A 230 V, 1,600 W drill motor needs a housing that is also its insulation: there is no earth in the head. Origin: motor axis, at the gearbox's top face.

- Gearbox: 94 mm wide, screws at ±36, ±36; an 85 mm plate rises 4 mm inside, and only the housing holds it down.
- Fan: 75 mm, z 9.5 to 25, blowing out at the back (+x).
- Baffle: 82 mm wide, z 27 to 29, held by the field's screws; it makes the fan draw through the motor.
- Field: 76 mm, z 48 to 93, screws at y ±32.5.
- Brush holders: on z 110, screws at x ±10.5, y ±26, reaching out to y ±35.
- Commutator: 28 mm, z 108 to 126.
- Cap: 82.8 mm wide with 2.5 mm walls, on z 110, screws at ±29.5, ±29.5.
- Top bearing: 25 mm rubber sleeve, z 134 to 141.
- Tacho: on z 145.5, screws at x ±17.
- Cable box: 57 x 68, on y 56, centred at z 35, screws at ±22.5, ±28.
- Terminals: on y 51, z 50, screws at x ±19.5.

Live parts stay 8 mm from anything touchable. 3,000 yearly.

Insulation, heat and this many seats call for an injection moulding in flame-retardant PA6-GF30. Walls are 2.5 mm, and the outer sides have 1 to 1.6° of draft. Side openings need slides in the mould.

Eight ribs hold the field. Moulded ribs taper, and would grip it at one end only, so they are bored to 76.06 mm along the whole stack. Steps near their lower ends rest on the gearbox's plate and hold it down.

A bridge over the deck carries the top bearing. Its 24.6 mm seat squeezes the rubber sleeve by 0.2 mm a side, so the bearing can't creep.

Two slots of 9 x 24 mm let air down through the deck and past the field. The fan drives it out through nine slots at the back.

The flat seam under the cap would be a short way from a live brush holder to a hand. Two lips, 3 mm high and 1.6 mm thick, stand just inside it and make that way longer.

On the far side, a raised frame takes cable box and terminals.

CAD program (CadQuery, mm):

```python
"""Motor housing. Its ribs are bored, so that they hold the field along the whole stack. The gearbox's top face is at z = 278"""

from math import atan2, degrees, radians, sqrt, tan
import cadquery as cq

DRAFT = 1
CORE_DRAFT = 1.5
WALL = 2.5
CASING_TOP = 278
FLANGE_HALF = 47
SIDE_R = 110
TIE = 36
PAD_W = 30
PLATE_D = 85
PLATE_Z = 271
PLATE_H = 11
BAND_TOP, HOUSING_TOP, HOUSING_HALF, HOUSING_TAPER, LABEL_TOP, LABEL_RISE = 298, 388, 44.2, 1.6, 363, 1.2
CAP_HALF = 41.4
CAP_TIE = 29.5
FIELD_D = 76
FIELD_SEAT = 76.06
FIELD_Z = 326
FIELD_H = 45
FIELD_SCREW_Y = 32.5
TOP_BEARING_Z = 412
OUTLETS = (-28, -22, -12.6, -6.3, 0, 6.3, 12.6, 22, 28)
RIB_ANGLE = 22.5
FIELD_SCREWS = [(0, -FIELD_SCREW_Y), (0, FIELD_SCREW_Y)]
BRUSH_SCREWS, COMMUTATOR_D, AIR_SLOT_X, WIRE_HOLE = [(x, y) for x in (-10.5, 10.5) for y in (-26, 26)], 28, 30, (9, 315)
SEAM_LIP = (30, 1.6, 3)
CAP_PLAY = 0.3
CBOX_W = 57
CBOX_H = 68
CBOX_Z = 313
CBOX_SPLIT = 56
CBOX_SCREWS = [(x, z) for x in (-22.5, 22.5) for z in (-28, 28)]
STRIP_Y = 51
STRIP_Z = 328
STRIP_SCREWS = (-19.5, 19.5)
TACHO_Z, TACHO_SCREWS = TOP_BEARING_Z + 11.5, [(-17, 0), (17, 0)]
UP = (0, 0, 1)
DOWN = (0, 0, -1)
FRONT = (-1, 0, 0)
NEAR = (0, -1, 0)
FAR = (0, 1, 0)


def at(point, way=UP):
    """The place at a point whose z is `way`; on an upright plane, local y is up."""
    x_dir = (1, 0, 0) if abs(way[2]) == 1 else cq.Vector(*UP).cross(cq.Vector(*way))
    return cq.Plane(point, x_dir, way).location


def points(pairs):
    return [cq.Location((x, y, 0)) for x, y in pairs]


def turns(count, start=0):
    """Places spaced evenly about Z."""
    return [cq.Location((0, 0, 0), (0, 0, 1), start + i * 360 / count) for i in range(count)]


def spread(part, places):
    """Copies of a part, one at each place."""
    return cq.Workplane(obj=cq.Compound.makeCompound([part.val().moved(place) for place in places]))


def shaft(outline):
    """A solid of revolution about Z from (diameter, z) points."""
    outline = [(0, outline[0][1]), *outline, (0, outline[-1][1])]
    return cq.Workplane("XZ").polyline([(d / 2, z) for d, z in outline]).close().revolve(360, (0, 0, 0), (0, 1, 0))


def cone(d, z0, z1, angle=CORE_DRAFT):
    """A pin or boss that is d across at z0 and narrows toward z1."""
    return shaft([(d, z0), (d - 2 * abs(z1 - z0) * tan(radians(angle)), z1)])


def block(x0, x1, y0, y1, z0, z1):
    return cq.Workplane("XY").box(x1 - x0, y1 - y0, z1 - z0, centered=False).translate((x0, y0, z0))


def raised(place, w, h, r, height, angle=CORE_DRAFT):
    """A drafted pad or pocket with round corners, standing on a plane."""
    outline = cq.Sketch().rect(w, h).vertices().fillet(r)
    return spread(cq.Workplane("XY").placeSketch(outline).extrude(height, taper=angle), [place])


def pillow(half, z, inset=0, corner=5):
    """The motor's section: a square with bulging sides."""
    side = SIDE_R - half
    c = (sqrt(2 * (SIDE_R - corner) ** 2 - side**2) - side) / 2
    a = degrees(atan2(c, c + side))
    sides = [(-side, 0), (0, -side), (side, 0), (0, side)]
    corners = [(c, c), (-c, c), (-c, -c), (c, -c)]
    edges = []
    for i in range(4):
        turn = 90 * i
        edges.append(cq.Edge.makeCircle(SIDE_R - inset, cq.Vector(*sides[i], z), cq.Vector(0, 0, 1), turn - a, turn + a))
        edges.append(cq.Edge.makeCircle(corner - inset, cq.Vector(*corners[i], z), cq.Vector(0, 0, 1), turn + a, turn + 90 - a))
    return cq.Wire.assembleEdges(edges)


def pillow_block(half, z0, z1, angle):
    bottom = pillow(half, z0)
    top = pillow(half, z1, (z1 - z0) * tan(radians(angle)))
    return cq.Workplane(obj=cq.Solid.makeLoft([bottom, top], True))


def housing_skin():
    pads = block(-FLANGE_HALF, 0, -PAD_W / 2, PAD_W / 2, BAND_TOP, HOUSING_TOP).union(
        block(-PAD_W / 2, PAD_W / 2, -FLANGE_HALF, 0, BAND_TOP, LABEL_TOP)
    )
    return (
        pillow_block(FLANGE_HALF, CASING_TOP, BAND_TOP, DRAFT)
        .union(pillow_block(HOUSING_HALF, BAND_TOP, HOUSING_TOP, HOUSING_TAPER))
        .union(pads.intersect(pillow_block(HOUSING_HALF + LABEL_RISE, BAND_TOP, HOUSING_TOP, HOUSING_TAPER)))
    )


def bridge_block(length, z1):
    return (
        cq.Workplane("XY")
        .rect(length, COMMUTATOR_D + 5)
        .extrude(z1 - HOUSING_TOP + WALL, taper=3)
        .translate((0, 0, HOUSING_TOP - WALL))
    )


def seam_lip():
    """Stands on the deck inside the cap, between a live brush holder and the seam"""
    length, thick, height = SEAM_LIP
    half = CAP_HALF - WALL - CAP_PLAY
    return (
        cq.Workplane("XY")
        .center(0, half)
        .rect(length, 20)
        .extrude(height, taper=CORE_DRAFT)
        .intersect(cone(2 * SIDE_R, 0, height).translate((0, half - SIDE_R, 0)))
        .cut(cone(2 * SIDE_R, 0, height, -CORE_DRAFT).translate((0, half - thick - SIDE_R, 0)))
        .translate((0, 0, HOUSING_TOP))
    )


def connection_box():
    screws = [at((x, 0, CBOX_Z + z), FAR) for x, z in CBOX_SCREWS]
    strip_screws = [at((x, 0, STRIP_Z), FAR) for x in STRIP_SCREWS]
    depth = CBOX_SPLIT - FIELD_D / 2 + 2
    return (
        raised(at((0, FIELD_D / 2 - 2, CBOX_Z), FAR), CBOX_W + 0.7, CBOX_H + 0.7, 7, depth, DRAFT)
        .cut(raised(at((0, CBOX_SPLIT, CBOX_Z), NEAR), CBOX_W - 2 * WALL, CBOX_H - 2 * WALL, 4, depth))
        .union(spread(cone(9.6, FIELD_D / 2 - 2, CBOX_SPLIT, DRAFT), screws))
        .cut(spread(cone(3.5, CBOX_SPLIT, FIELD_D / 2, 0.55), screws))
        .union(spread(cone(6.7, FIELD_D / 2 - 2, STRIP_Y, DRAFT), strip_screws))
        .cut(spread(cone(2.35, STRIP_Y, STRIP_Y - 8.3, 0.55), strip_screws))
    )


deck, field_top = HOUSING_TOP - WALL, FIELD_Z + FIELD_H


def housing_cavity():
    """The room inside the skin, less the ribs and screw bosses that stand in it"""
    rib = raised(at((FIELD_D / 2 + 6, 0, deck), DOWN), 20, 3.4, 1.2, deck - CASING_TOP, 0.55)
    ribs = spread(rib, turns(8, RIB_ANGLE)).cut(
        shaft([
            (PLATE_D + 0.1, CASING_TOP),
            (PLATE_D + 0.1, PLATE_Z + PLATE_H),
            (FIELD_D + 4, PLATE_Z + PLATE_H),
            (FIELD_D + 1, FIELD_Z - 3),
            (FIELD_D - 0.1, FIELD_Z),
            (FIELD_D - 0.92, field_top),
            (FIELD_D - 3.4, field_top),
            (FIELD_D - 3.8, deck),
        ])
    )
    cavity = (
        pillow_block(FLANGE_HALF - WALL, CASING_TOP, BAND_TOP - WALL, DRAFT)
        .union(pillow_block(HOUSING_HALF - WALL, BAND_TOP - WALL, deck, HOUSING_TAPER))
        .cut(spread(cone(10.2, deck, CASING_TOP, 0.55).translate((TIE, TIE, 0)), turns(4)))
        .cut(spread(cone(10.6, deck, field_top + 0.5).translate((CAP_TIE, CAP_TIE, 0)), turns(4)))
        .cut(ribs)
    )
    for _, y in FIELD_SCREWS:
        cavity = cavity.cut(cone(8.8, deck, field_top).translate((0, y, 0)))
        cavity = cavity.cut(raised(at((0, 1.2 * y, deck), DOWN), 2.5, 10, 1, deck - field_top, DRAFT))
    return cavity.cut(spread(cone(6, deck, deck - 7), points(BRUSH_SCREWS)))


part = (
    connection_box()
    .union(housing_skin())
    .union(bridge_block(38 + 2 * WALL + 0.5, TOP_BEARING_Z + WALL))
    .union(cone(30, TOP_BEARING_Z + 1, TACHO_Z))
    .union(spread(seam_lip(), turns(2)))
    .union(spread(cone(6.4, TOP_BEARING_Z + 1, TACHO_Z, DRAFT), points(TACHO_SCREWS)))
    .cut(spread(cone(2.35, TACHO_Z, TACHO_Z - 8.3, 0.55), points(TACHO_SCREWS)))
    .cut(housing_cavity())
)

# The room under the bearing bridge, the seat in which the 608 floats in a rubber sleeve, and the air slots in the deck
part = part.cut(bridge_block(38, TOP_BEARING_Z)).cut(
    shaft([(24.6, TOP_BEARING_Z), (24.6, TOP_BEARING_Z + 8), (16, TOP_BEARING_Z + 8), (16, TACHO_Z)])
)
for x in (-AIR_SLOT_X, AIR_SLOT_X):
    part = part.cut(raised(at((x, 0, deck)), 9, 24, 4, WALL, 3))

# Air outlets in the back of the skirt
for y in OUTLETS:
    part = part.cut(raised(at((FLANGE_HALF + 1 - abs(y) / 9, y, BAND_TOP - 9.5), FRONT), 4.5, 12, 1, 7))

part = (
    part.cut(spread(cone(8, FLANGE_HALF, FIELD_D / 2 + 1), [at((WIRE_HOLE[0], 0, WIRE_HOLE[1]), FAR)]))
    .cut(spread(cone(4, CASING_TOP, BAND_TOP - 2, 0.55).translate((TIE, TIE, 0)), turns(4)))
    .cut(spread(cone(4, HOUSING_TOP, field_top + 2.5, 0.55).translate((CAP_TIE, CAP_TIE, 0)), turns(4)))
    .cut(spread(cone(3.5, field_top, deck, 0.55), points(FIELD_SCREWS)))
    .cut(spread(cone(2.35, HOUSING_TOP, HOUSING_TOP - 8, 0.55), points(BRUSH_SCREWS)))
)

result = part.cut(cone(FIELD_SEAT, FIELD_Z - 3, FIELD_Z + FIELD_H, 0))
```
